Four swinging buckets carry blood tubes in a centrifuge at 4,700 rpm. Design the yoke that holds them. Heights are from the plane of the buckets' pivots.

- Pivots: 94 mm from the axis, 90 degrees apart. Each bucket is 105.4 mm wide and hangs between two pins, with 24 x 8.2 mm heads and 16.03 mm shanks, 21 mm long.
- Each bucket weighs up to 1.1 kg, with its centre of mass at 120 mm radius when level. Its cap swings inwards as a dome of 58 mm radius about the pivot, with a 17 mm hexagon reaching 59 mm.
- Shaft: a cone of 1 in 5, 22 mm across at -38 mm and 17.2 mm at -14 mm, with an M8 thread in its end. The screw's flange is 17 mm wide. Torque is 1.2 N m.
- A sensor in the motor's nose, at -45 mm, reads two 6 x 3 mm magnets, 17.5 mm either side of the axis.
- 121 °C autoclave; 50,000 runs.
- 800 a year.

Each bucket pulls 1.1 x 492² x 0.120 = 32 kN, or 16 kN a pin. I chose tempered 34CrNiMo6 with a yield of 800 MPa, turned from a disc and then milled.

Four arms fork into horns, and each arm takes a pin from both neighbouring buckets: 22.6 kN. Its own outer part, with horns and pins, weighs 0.66 kg at 96 mm radius and adds 0.66 x 492² x 0.096 = 15.3 kN. At 14 x 32 mm the 38 kN make 85 MPa before bending. A wider arm would meet the caps, which pass it by about 1.5 mm. The horns round the 16 mm pin seats are the weak place, at an estimated 270 MPa with their own pull. The edges of the press fit go higher, so a spin test must come before release.

The bays are 106 mm wide, which leaves each bucket 0.3 mm a side. Large radii at their roots avoid sharp corners in the arms.

The hub is 48 mm across and bored to the shaft's cone, which centres the yoke and drives it by friction. The screw sits in a 22 mm well. Magnet pockets in the hub's end face the sensor at 3 mm. A shallow groove marks the first arm.

The seats are reamed from the cone, then the yoke is painted and balanced.

CAD program (CadQuery, mm):

```python
"""Rotor yoke."""

from math import sqrt
import cadquery as cq

PIVOT_R = 94
PLACES = 4
YOKE_TOP, YOKE_UNDER, HUB_END, HUB_D, ARM_W = 16, -16, -42, 48, 14
FORK, HORN_BACK, HORN_TIP, HORN_HEEL = 53, 74, 112, 105
INDEX_W, INDEX_END, INDEX_DEPTH = 4, 18, 0.5  # the mark that points along the first arm
CONE_D, CONE_FROM, CONE_TO, CONE_TAPER = 22, -38, -14, 1 / 5  # drives by friction: 20 N m with the screw at 7.5 N m
SCREW_SEAT = -4
SCREW_WELL = 22
HUB_BORE = [((CONE_D - (z - CONE_FROM) * CONE_TAPER) / 2, z) for z in (HUB_END, CONE_TO + 2)]
MAGNETS, MAGNET_D, MAGNET_T = [(0, -17.5), (0, 17.5)], 6, 3  # tell the Hall sensor the speed, and which rotor is on
PIN_SHANK = 16


def rounded(points):
    """A sketch from corners (x, y, radius)."""
    corners = [(x, y) for x, y, _ in points]
    sketch = cq.Sketch().polygon([*corners, corners[0]])
    for x, y, radius in points:
        sketch = sketch.reset().vertices(cq.selectors.NearestToPointSelector((x, y, 0))).fillet(radius)
    return sketch.reset()


def yoke_outline():
    """Four forked arms round four bays; the first bay opens along x."""
    root = ARM_W / sqrt(2)
    side = [(FORK + root, FORK, 25), (HORN_TIP, FORK, 3), (HORN_HEEL, HORN_BACK, 3)]
    bay = [(x, -y, r) for x, y, r in side[::-1]] + [(root, 0, 38)] + side + [(HORN_BACK, HORN_BACK, 10)]
    points = []
    for _ in range(PLACES):
        points += bay
        bay = [(-y, x, r) for x, y, r in bay]  # a quarter turn
    return rounded(points)


yoke = (
    cq.Workplane("XY", origin=(0, 0, YOKE_UNDER))
    .placeSketch(yoke_outline())
    .extrude(YOKE_TOP - YOKE_UNDER)
    .faces(">Z")
    .edges()
    .chamfer(1)
)
hub = cq.Workplane("XY", origin=(0, 0, HUB_END)).circle(HUB_D / 2).extrude(YOKE_UNDER - HUB_END)
bore = (
    cq.Workplane("XZ")
    .polyline([
        (0, HUB_END),
        *HUB_BORE,
        (4.25, HUB_BORE[1][1]),
        (4.25, SCREW_SEAT),
        (SCREW_WELL / 2, SCREW_SEAT),
        (SCREW_WELL / 2, YOKE_TOP),
        (0, YOKE_TOP),
    ])
    .close()
    .revolve(360, (0, 0, 0), (0, 1, 0))
)
index = (
    cq.Workplane("XY", origin=(0, 0, YOKE_TOP))
    .transformed(rotate=(0, 0, 180 / PLACES))
    .center(INDEX_END / 2, 0)
    .slot2D(INDEX_END + INDEX_W, INDEX_W)
    .extrude(-INDEX_DEPTH)
)
yoke = yoke.union(hub).cut(bore).cut(index)

for plane in ("XZ", "YZ"):
    pins = (
        cq.Workplane(plane)
        .pushPoints([(PIVOT_R, 0), (-PIVOT_R, 0)])
        .circle(PIN_SHANK / 2)
        .extrude(HORN_BACK, both=True)
    )
    yoke = yoke.cut(pins)

magnets = (
    cq.Workplane("XY", origin=(0, 0, HUB_END))
    .pushPoints(MAGNETS)
    .circle((MAGNET_D + 0.1) / 2)
    .extrude(MAGNET_T)
)
result = yoke.cut(magnets)
```
